School robots run and steer on carpet, and this part is what touches it.

- It surrounds a polycarbonate wheel core. The core's rim is 25.4 mm wide, 83 mm across at the edges and 83.8 mm in the middle.
- Running diameter: 101.6 mm.
- It carries 350 N and must grip with up to 385 N in any direction, because the wheel also turns on the spot.
- It must not creep on the core under 17 N m.
- It should roll without a thump from block to block.
- 3 mm of running clearance above the wheel: do not exceed 101.6 mm by more than 1 mm.
- Wear is expected; core and tread are replaced as one.
- 600 a year.

TPU wears well on carpet and bonds to polycarbonate when it is moulded over it. The bond is loaded mainly over the patch that touches the floor. Driving with 17 N m puts about 335 N there, and turning on the spot up to 385 N. Over some 20 mm of the rim's length, about 500 mm², that is 0.8 MPa. A sound moulded bond holds several times as much, so no mechanical lock is needed. The core also keeps the tread from shrinking as it cools.

Grip comes from two rows of 22 blocks. The notches between them are up to 5.8 mm wide and 4.4 mm deep, and leave at least 4.4 mm of TPU over the rim. The rows are staggered by half a pitch, so a notch on one side runs beside a block on the other and the wheel rolls evenly.

Each notch opens to the side and stops 0.3 mm short of the middle. The two mould halves can therefore pull out sideways without slides. Notches and outside have 0.75° of draft; the diameter is full at the middle.

The part in CadQuery (millimetres):

```python
"""Tread."""

import math
import cadquery as cq

EDGE = 0.3
WHEEL_D = 101.6
TREAD_W, BLOCKS, NOTCH_W, NOTCH_DEPTH, NOTCH_ANGLE = 25.4, 22, 5.8, 4.6, -2
RIM_D = 83
RIM_CROWN = 0.4
DRAFT = 0.75


def turned(outside, inside):
    """The solid between two contours that both run toward +z."""
    return (
        cq.Workplane("XZ")
        .polyline([*outside, *reversed(inside)])
        .close()
        .revolve(360, (0, 0, 0), (0, 1, 0))
    )


SLOPE = math.tan(math.radians(DRAFT))
RIM_OUTSIDE = [(RIM_D / 2, -TREAD_W / 2), (RIM_D / 2 + RIM_CROWN, 0), (RIM_D / 2, TREAD_W / 2)]


def drafted(radius, near, far, way=1):
    """Contour of a wall that has that radius at the mould's parting, and leans away from it on both sides."""
    return [(radius - way * SLOPE * -near, near), (radius, 0), (radius - way * SLOPE * far, far)]


pitch = 360 / BLOCKS
tread = turned(drafted(WHEEL_D / 2, -TREAD_W / 2, TREAD_W / 2), RIM_OUTSIDE)
for side, start in ((-1, 0), (1, pitch / 2)):
    notches = (
        cq.Workplane("XY")
        .workplane(offset=side * (TREAD_W / 2 + 1))
        .polarArray(WHEEL_D / 2, start - 90 - NOTCH_ANGLE, 360, BLOCKS)
        .rect(2 * NOTCH_DEPTH, NOTCH_W)
        .extrude(-side * (TREAD_W / 2 + 1 - EDGE), taper=DRAFT)
    )
    tread = tread.cut(notches)

result = tread
```
